This 45 mm long tube joins a servo motor's front flange to its rear bracket and grips the stator. Datum: front face and shaft axis, y toward the cables.

- Outside: continues the bracket's, 60 mm square with 39 mm flats.
- Spigots, 3 mm long with O-rings: 56 mm front, 55 mm rear.
- Stator: steel, 56.05 to 56.13 mm across, ending 34.2 mm back. A 2.5 mm pin at 29.5 mm, on the y side, stops it turning under 1.91 N m.
- M3 tie bolts run through at (16.3, 26.8) and quarter turns; cap screw tips enter the rear at (26.8, 16.3) and quarter turns.
- 2 mm spring pins, 3 mm deep: both ends, (12.6, −27.5).
- On the y side: M2.5 cover screws at 28.5 mm, x ±12.5; M3 earth screw at 21.6 mm, x −10.3; wire bush, 4.4 × 16 mm, at 39.9 mm.

It runs at up to 90 °C. We need 100,000 a year.

Eight screw places run along the tube, so I extrude the section with its lobes and 3.3 mm holes in 6063-T6, saw it and bore it in one chucking.

The front bore is 56 mm to a depth of 34.2 mm and then steps to 55 mm; the step stops the stator. The middle of each flat keeps 2 mm of wall in front.

Heated to 160 °C, the bore grows by 56 × 23e-6 × 140 = 0.18 mm, which clears the largest stator. At 90 °C the grip shrinks by about 0.04 mm, all that the smallest stator had, so the pin must be able to carry the torque alone: 1.91 / 0.028 = 68 N. Its hole is 2.49 mm for a press fit.

The cover screws find 4.9 mm of wall at 12.5 mm off centre. The bush gets a window with 2 mm corner radii. Both bores open with a 0.5 mm long lead-in for the O-rings.

The part in FreeCAD (millimetres):

```python
"""Frame. Extruded tube. Origin: its front face; Z points forward, so the tube lies at negative z.

The constants ending in _Z and the first figure of EARTH_AT count from the flange's mounting face, 6.5 in front of the tube.
"""

import FreeCAD as App
import Part
from FreeCAD import Vector
from math import radians, sin, sqrt, tan

SQUARE = 60
HALF = SQUARE / 2
FLAT_W = 39                         # each side between its two corner reliefs
LOBE_R = 3.2
RELIEF_R = 2
LOBE_OUT, LOBE_SIDE = HALF - LOBE_R, FLAT_W / 2 - LOBE_R
TIE_AT = [(LOBE_SIDE, LOBE_OUT), (-LOBE_OUT, LOBE_SIDE), (-LOBE_SIDE, -LOBE_OUT), (LOBE_OUT, -LOBE_SIDE)]
CAP_SCREW_AT = [(y, x) for x, y in TIE_AT]
LOBE_HOLE = 3.3
FLANGE_T = 6.5
FRAME_L = 45
FRAME_Z = -FLANGE_T
LEAD_IN = 0.5
DOWEL_D, DOWEL_L, DOWEL_AT = 2, 6, (12.6, -27.5)        # a spring pin in each end of the frame clocks flange and bracket
LAMINATIONS = 62
LAM_T = 0.35
STACK = LAMINATIONS * LAM_T
STACK_Z = -19                       # front face of the stator's stack
STACK_REAR = STACK_Z - STACK
FRAME_BORE = 56
REAR_BORE = 55
STATOR_PIN_HOLE = 2.49
STATOR_PIN_Z = -36
WINDOW_W, WINDOW_L, WINDOW_Z, WINDOW_R = 16, 4.4, -46.4, 2        # the phase wires leave the frame here
COVER_Z = -35                       # its two screws
COVER_SCREW_PITCH = 25
EARTH_AT = (-28.1, -10.3)


def lean(length, degrees):
    """How far a drafted wall moves over its length."""
    return length * tan(radians(degrees))


def turned(points):
    """A half section (radius, z) revolved about Z."""
    outline = [Vector(r, 0, z) for r, z in points]
    half = Part.Face(Part.makePolygon(outline + outline[:1]))
    return half.revolve(Vector(0, 0, 0), Vector(0, 0, 1), 360)


def rounded(corners):
    """A face in XY from its corners (x, y, radius)."""
    points = [Vector(x, y, 0) for x, y, r in corners]
    arcs = []
    for i, corner in enumerate(points):
        r = corners[i][2]
        before = (points[i - 1] - corner).normalize()
        after = (points[(i + 1) % len(points)] - corner).normalize()
        half_angle = before.getAngle(after) / 2
        reach = r / tan(half_angle)
        middle = corner + (before + after).normalize() * (r / sin(half_angle) - r)
        arcs.append((corner + before * reach, middle, corner + after * reach))
    edges = []
    for i, (start, middle, end) in enumerate(arcs):
        edges.append(Part.LineSegment(arcs[i - 1][2], start).toShape())
        edges.append(Part.Arc(start, middle, end).toShape())
    return Part.Face(Part.Wire(edges))


def body_section():
    """The square with eight lobes and four corner reliefs that frame, bracket and cap share."""
    side = FLAT_W / 2
    root = HALF * sqrt(2) - side
    quarter = [(HALF, side, LOBE_R), (root, side, RELIEF_R), (side, root, RELIEF_R), (side, HALF, LOBE_R)]
    corners = []
    for turn in range(4):
        corners += quarter
        quarter = [(-y, x, r) for x, y, r in quarter]
    return rounded(corners)


def blind_hole(d, depth):
    """A drilled hole that rises from z = 0."""
    return turned([(0, 0), (d / 2, 0), (d / 2, depth), (0, depth + lean(d / 2, 20))])


def top_hole(d, z, x):
    """A round hole down through the top wall."""
    return Part.makeCylinder(d / 2, HALF / 3, Vector(x, HALF, z - FRAME_Z), Vector(0, -1, 0))


front, rear, shoulder = FRAME_BORE / 2, REAR_BORE / 2, STACK_REAR - FRAME_Z
ease = lean(LEAD_IN, 30)

frame = body_section().extrude(Vector(0, 0, -FRAME_L))
frame = frame.cut([Part.makeCylinder(LOBE_HOLE / 2, FRAME_L, Vector(x, y, -FRAME_L)) for x, y in TIE_AT + CAP_SCREW_AT])
frame = frame.cut(turned([(0, 0), (front + ease, 0), (front, -LEAD_IN), (front, shoulder), (rear, shoulder), (rear, LEAD_IN - FRAME_L), (rear + ease, -FRAME_L), (0, -FRAME_L)]))

w, l = WINDOW_W / 2, WINDOW_L / 2
window = rounded([(x, WINDOW_Z + z, WINDOW_R) for x, z in [(-w, -l), (w, -l), (w, l), (-w, l)]])
window = window.extrude(Vector(0, 0, HALF / 3))
window.rotate(Vector(0, 0, 0), Vector(1, 0, 0), 90)
window.translate(Vector(0, HALF, -FRAME_Z))
frame = frame.cut([
    window,
    top_hole(2.5, COVER_Z, -COVER_SCREW_PITCH / 2),
    top_hole(2.5, COVER_Z, COVER_SCREW_PITCH / 2),
    top_hole(3, *EARTH_AT),
    top_hole(STATOR_PIN_HOLE, STATOR_PIN_Z, 0),
])

front_dowel = blind_hole(DOWEL_D, DOWEL_L / 2)
front_dowel.rotate(Vector(0, 0, 0), Vector(1, 0, 0), 180)
front_dowel.translate(Vector(*DOWEL_AT, 0))
rear_dowel = blind_hole(DOWEL_D, DOWEL_L / 2)
rear_dowel.translate(Vector(*DOWEL_AT, -FRAME_L))
frame = frame.cut([front_dowel, rear_dowel])

result = frame
Part.show(result)
```
